- Three identical pieces project inward from a switch box's 1.5 mm steel cover, each through a 6.1 mm hole. Two stop the handle's rotation; the third pushes an interlock lever aside as the cover shuts.
- Datum: the cover's outer face.
- At the two stops, a plate with the same 6.1 mm holes backs the cover down to 3.5 mm below the datum. The handle's driver strikes between 3.5 and 6.5 mm below it, on a flank set for a 6 mm round.
- The interlock lever must be held with its pad 12 mm below the datum. It pushes back along the piece with about 6 N.
- Outside, the handle sweeps over the two stops with its underside 2.5 mm above the cover.
- Stop load: 250 N on a ring 86 mm from the handle's axis is 21.5 N·m, or 614 N at the stops' 35 mm radius.
- Dry indoor use. Make 4,500 a year.

Two jobs share one piece here: a side load of 614 N at the stops and an exact length at the lever. A headed pin does both. It is turned from S235, welded to the cover and powder-coated with it.

- **Shank diameter:** 6 mm, to suit the driver's flank. The load acts 5 mm below the head, where the weld holds the shank; in the plate it has 0.05 mm of play a side. Until it leans on the plate, 614 N x 5 mm over 21.2 mm³ is 145 MPa in bending, against a yield strength of 235 MPa.
- **Shank length:** 12 mm from the cover's outer face, which the lever sets. The stops need only 6.5 mm, but a common length saves a second part and any mix-up at welding.
- **Head:** 12 mm across, bearing on the outside of the cover. It fixes how far the shank reaches in, closes the hole, and takes the lever's push through the weld. It is 1.5 mm high, so the handle passes 1 mm above it, and tapers to 7 mm at the top.

The part in OpenSCAD (millimetres):

```openscad
// Stud. z = 0 is the cover's outer face; +z points into the box.

$fn = 96;

STUD_D = 6;
STUD_L = 12;
CHAMFER = 0.3;

STUD_HEAD = 12;
STUD_CROWN = 7;
STUD_RIM = 0.4;
STUD_H = 1.5;

module stud() {
    rotate_extrude()
        polygon([
            // head
            [0, -STUD_H],
            [STUD_CROWN / 2, -STUD_H],
            [STUD_HEAD / 2, -STUD_RIM],
            [STUD_HEAD / 2, 0],
            // shank
            [STUD_D / 2, 0],
            [STUD_D / 2, STUD_L - CHAMFER],
            [STUD_D / 2 - CHAMFER, STUD_L],
            [0, STUD_L]
        ]);
}

stud();
```
